Lower body section of a thin wing servo, housing motor and control board. Datum: middle of its underside, x lengthwise, z up.

- Match the section above: 30.1 × 10 mm, corners R1, joint at z 15.7.
- Motor Ø10 at x 6.8 reaches down to z 1.9, its Ø7 hub to z 1.4. Never clamp it endwise. Its wires run to the board; its heat must get out.
- Board 11.6 wide, y 1.8 to 3.0, centred at x −5.5, lower edge z 1.4; parts on both sides.
- Tongues from above, 0.6 deep: 1.54 × 4.34 (long across) at x −13.6; 4.54 × 3.94 at x 12.
- Lead grommet at the −x end: 2.7 wide, down to z 10.1, with a 1.6 × 4.4 cross rib at x −13.6.
- Four M1.6 screws, pattern 27.3 × 7.2, reach 3.1 below the joint.
- M3 frame screw at x 0, z −3.3, in a 2 mm slot; 12 N lengthwise.
- Wing pocket: 11 mm thick.
- 5,000 a year.

The motor is as thick as the body, so its 10.05 mm bore must break through both broad faces. I cut 3 mm windows there, which replace feather edges with 0.2 mm of metal. The bore's floor is at 1.6 mm, 0.3 below the motor, so the screws cannot clamp it. A 7.6 mm recess clears the hub.

6061-T6 carries the heat and takes threads. It is milled from bar, with the cavities open to the joint. The board bay is 12.2 × 8.6 mm with 0.7 mm side walls; its R1.6 corners admit a 3 mm cutter. A 5 mm wide way joins it to the motor for the wires.

The end notch has a cross keyway, which holds the grommet against a pull. Threads are 4 mm deep for 3.1 mm of screw.

The lug is 1.8 mm thick and 9.6 wide. Its 3.2 × 6.5 mm slot lets the frame's screw sit off centre. At the root, 12 N × 3.3 mm gives only 1.4 MPa.

The model, in FreeCAD:

```python
"""Bottom case. Cup for the motor and the board, with the bottom lug. Origin: middle of its base."""

import FreeCAD as App
import Part
from FreeCAD import Vector

BODY_L, BODY_T, CORNER_R, EDGE_BREAK = 30.1, 10, 1, 0.15
BOTTOM_H = 15.7
LUG_T, LUG_HOLE_W = 1.8, 3.2
FOOT_W, FOOT_H, FOOT_R = 9.6, 5.8, 0.5
FOOT_HOLE_L, FOOT_HOLE_DROP = 6.5, 3.3
WINDOW_W = 3
WINDOW_SILL = 1.6
SCREW_PITCH_X = 27.3
SCREW_PITCH_Y = 7.2
SCREW_D = 1.6
SCREW_LEAD = 0.35
SCREW_TAP_DEPTH, SCREW_DRILL_DEPTH = 4, 5.5
MODULE = 0.3
PINION_TEETH = {1: 7, 2: 8, 3: 10, 4: 10, 5: 10}
WHEEL_TEETH = {1: 23, 2: 28, 3: 26, 4: 26, 5: 28}
FACE_W = {1: 0.6, 2: 0.6, 3: 0.9, 4: 1.5, 5: 3.3}
CENTRES = {mesh: MODULE * (PINION_TEETH[mesh] + WHEEL_TEETH[mesh]) / 2 for mesh in FACE_W}
OUTPUT_X = -8.8
AXIS_B_X = OUTPUT_X + CENTRES[5]
AXIS_A_X = AXIS_B_X + CENTRES[2]
MOTOR_X = AXIS_A_X + CENTRES[1]
MOUTH = 0.2
MOTOR_BORE_D, HUB_RECESS_D = 10.05, 7.6
BAY_X, BAY_L, BAY_W, BAY_R, BAY_MOUTH, FLOOR_T = -5.5, 12.2, 8.6, 1.6, 0.3, 0.9
WIRE_WAY_W = 5
END_POCKET_X, END_POCKET_L, END_POCKET_W = 12, 4.6, 4
NOTCH_W, NOTCH_DEPTH = 2.7, 5.6
KEYWAY_X, KEYWAY_W, KEYWAY_L = -13.6, 1.6, 4.4
GROMMET_NOSE = 0.4

X, Y, Z = Vector(1, 0, 0), Vector(0, 1, 0), Vector(0, 0, 1)


def rounded_rectangle(length, width, r):
    x, y = length / 2, width / 2
    return Part.Wire([
        Part.makeLine(Vector(-x + r, -y, 0), Vector(x - r, -y, 0)),
        Part.makeCircle(r, Vector(x - r, -y + r, 0), Z, 270, 360),
        Part.makeLine(Vector(x, -y + r, 0), Vector(x, y - r, 0)),
        Part.makeCircle(r, Vector(x - r, y - r, 0), Z, 0, 90),
        Part.makeLine(Vector(x - r, y, 0), Vector(-x + r, y, 0)),
        Part.makeCircle(r, Vector(-x + r, y - r, 0), Z, 90, 180),
        Part.makeLine(Vector(-x, y - r, 0), Vector(-x, -y + r, 0)),
        Part.makeCircle(r, Vector(-x + r, -y + r, 0), Z, 180, 270),
    ])


def slot(length, width):
    """Slot along X, by its overall length."""
    r = width / 2
    x = length / 2 - r
    return Part.Wire([
        Part.makeLine(Vector(-x, -r, 0), Vector(x, -r, 0)),
        Part.Arc(Vector(x, -r, 0), Vector(x + r, 0, 0), Vector(x, r, 0)).toShape(),
        Part.makeLine(Vector(x, r, 0), Vector(-x, r, 0)),
        Part.Arc(Vector(-x, r, 0), Vector(-x - r, 0, 0), Vector(-x, -r, 0)).toShape(),
    ])


def bay_outline(inset=0):
    bay = rounded_rectangle(BAY_L - 2 * inset, BAY_W - 2 * inset, BAY_R - inset)
    return bay.translated(Vector(BAY_X, 0, 0))


def keyway_outline(inset=0):
    keyway = slot(KEYWAY_L - 2 * inset, KEYWAY_W - 2 * inset)
    return keyway.rotated(Vector(0, 0, 0), Z, 90).translated(Vector(KEYWAY_X, 0, 0))


def end_pocket_outline(inset=0):
    pocket = rounded_rectangle(END_POCKET_L - 2 * inset, END_POCKET_W - 2 * inset, BAY_R - inset)
    return pocket.translated(Vector(END_POCKET_X, 0, 0))


def pocket_tool(outline, floor):
    """Prism over the outline, from the floor's height up to the seam."""
    return Part.Face(outline).extrude(Z * (BOTTOM_H - floor)).translated(Z * floor)


def lead_notch():
    """Way out for the lead, crossed by a keyway that holds the grommet."""
    floor = BOTTOM_H - NOTCH_DEPTH
    notch = Part.makeBox(BODY_L / 2 + GROMMET_NOSE + BAY_X, NOTCH_W, NOTCH_DEPTH,
                         Vector(-BODY_L / 2 - GROMMET_NOSE, -NOTCH_W / 2, floor))
    return notch.fuse(pocket_tool(keyway_outline(), floor))


case = Part.Face(rounded_rectangle(BODY_L, BODY_T, CORNER_R)).extrude(Z * BOTTOM_H)
case = case.makeChamfer(EDGE_BREAK, [e for e in case.Edges if e.CenterOfMass.z < 0.01])

foot = Part.makeBox(FOOT_W, LUG_T, FOOT_H, Vector(-FOOT_W / 2, -LUG_T / 2, -FOOT_H))
foot = foot.makeFillet(FOOT_R, [e for e in foot.Edges
                                if e.CenterOfMass.z < -FOOT_H + 0.01
                                and abs(e.CenterOfMass.x) > FOOT_W / 2 - 0.01])
foot_hole = Part.Face(slot(FOOT_HOLE_L, LUG_HOLE_W)).extrude(Z * LUG_T)
foot_hole = foot_hole.rotated(Vector(0, 0, 0), X, 90).translated(Vector(0, LUG_T / 2, -FOOT_HOLE_DROP))
case = case.fuse(foot.cut(foot_hole)).removeSplitter()

motor_bore = Part.makeCylinder(MOTOR_BORE_D / 2, BOTTOM_H - WINDOW_SILL, Vector(MOTOR_X, 0, WINDOW_SILL))
window = Part.makeBox(WINDOW_W, 2 * BODY_T, BOTTOM_H - WINDOW_SILL,
                      Vector(MOTOR_X - WINDOW_W / 2, -BODY_T, WINDOW_SILL))
case = case.cut(motor_bore.multiFuse([window, pocket_tool(end_pocket_outline(), WINDOW_SILL)]))

# Board bay and a recess for the motor's rear hub, with a way for the wires between them
hub_recess = Part.makeCylinder(HUB_RECESS_D / 2, BOTTOM_H - FLOOR_T, Vector(MOTOR_X, 0, FLOOR_T))
wire_way = Part.makeBox(MOTOR_X - BAY_X, WIRE_WAY_W, BOTTOM_H - FLOOR_T,
                        Vector(BAY_X, -WIRE_WAY_W / 2, FLOOR_T))
case = case.cut(pocket_tool(bay_outline(), FLOOR_T).multiFuse([hub_recess, wire_way]))

# The lead's notch; lead-ins for board, grommet and tongues
case = case.cut(lead_notch())
for outline, size in ((bay_outline, BAY_MOUTH), (keyway_outline, MOUTH), (end_pocket_outline, MOUTH)):
    top = outline(-size).translated(Z * BOTTOM_H)
    bottom = outline().translated(Z * (BOTTOM_H - size))
    case = case.cut(Part.makeLoft([top, bottom], True, True))

# M1.6 for the case screws
for x in (-SCREW_PITCH_X / 2, SCREW_PITCH_X / 2):
    for y in (-SCREW_PITCH_Y / 2, SCREW_PITCH_Y / 2):
        drill = Part.makeCylinder((SCREW_D - SCREW_LEAD) / 2, SCREW_DRILL_DEPTH,
                                  Vector(x, y, BOTTOM_H - SCREW_DRILL_DEPTH))
        tap = Part.makeCylinder(SCREW_D / 2, SCREW_TAP_DEPTH, Vector(x, y, BOTTOM_H - SCREW_TAP_DEPTH))
        case = case.cut(drill.fuse(tap))

result = case.removeSplitter()
Part.show(result)
```
